This ring mounts a drone camera's lens and its cover glass in the camera housing. z 0 is the housing's flat front, on the lens axis, with z pointing out. In mm:

- Housing: flat Ø20.3 with a Ø17 hole.
- Lens: barrel Ø13, its front at z 2.4. A wider shoulder behind seats against the ring at z −1.8, which sets the lens's position.
- Cover glass: Ø15.4 x 0.8, to lie 0.2 in front of the lens.
- The housing tilts about an axis 13 behind z 0, inside a fork. Stay within 18.8 of the point where that axis crosses the lens axis.

Everything is glued. The glass must be shielded from knocks when the aircraft is set down. One per camera: 50,000 a year.

Lens, glass and housing must share one axis, so all their seats should be cut in a single clamping. Turning from 6061-T6 bar does that, back outward, and needs no mould. The lens's seat, the bore and the spigot then lie open to the tools, and an internal grooving tool reaches through the bore to cut the glass's recess, 1.22 mm deeper all round. The ring is parted off at its front rim, where nothing seats; the burr there must come off before the glass goes in.

Behind the flange a 16.94 mm spigot enters the housing's hole with 0.03 mm all round. Its end, at z −1.8, is the face that the lens's shoulder seats on. The bore is 13.06 mm for the barrel.

In front, a 15.5 mm recess takes the glass. Its floor is at z 2.6, which gives the 0.2 mm gap to the lens. The ring ends at z 3.6, 0.2 mm beyond the glass, so a flat surface touches metal first.

The flange is 20.4 mm across and covers the housing's flat. From there the outside slopes in to 17.6 mm, and its front edge is chamfered by 0.3 mm. The farthest corner is then √(8.5² + 16.6²) = 18.65 mm from the tilt axis, just inside the fork's limit.

The part in CadQuery (millimetres):

```python
"""Lens bezel. z = 0 at the flat of the camera's front."""

import cadquery as cq

LENS_HOLE = 17
LENS_FACE = 16.6

LENS_SEAT = 13
GLASS_D, GLASS_T, LENS_D = 15.4, 0.8, 13
BEZEL_PROFILE = (
    (LENS_HOLE / 2 - 0.33, -1.8),
    (LENS_HOLE / 2 - 0.03, -1.5),
    (LENS_HOLE / 2 - 0.03, 0),
    (10.2, 0),
    (10.2, 0.6),
    (8.8, 2.5),
    (8.8, LENS_FACE - LENS_SEAT - 0.3),
    (8.5, LENS_FACE - LENS_SEAT),
)

face = LENS_FACE - LENS_SEAT

result = (
    cq.Workplane("XZ")
    .polyline([
        *BEZEL_PROFILE,
        (GLASS_D / 2 + 0.05, face),
        (GLASS_D / 2 + 0.05, face - GLASS_T - 0.2),
        (LENS_D / 2 + 0.03, face - GLASS_T - 0.2),
        (LENS_D / 2 + 0.03, -1.8),
    ])
    .close()
    .revolve(360, (0, 0), (0, 1))
)
```
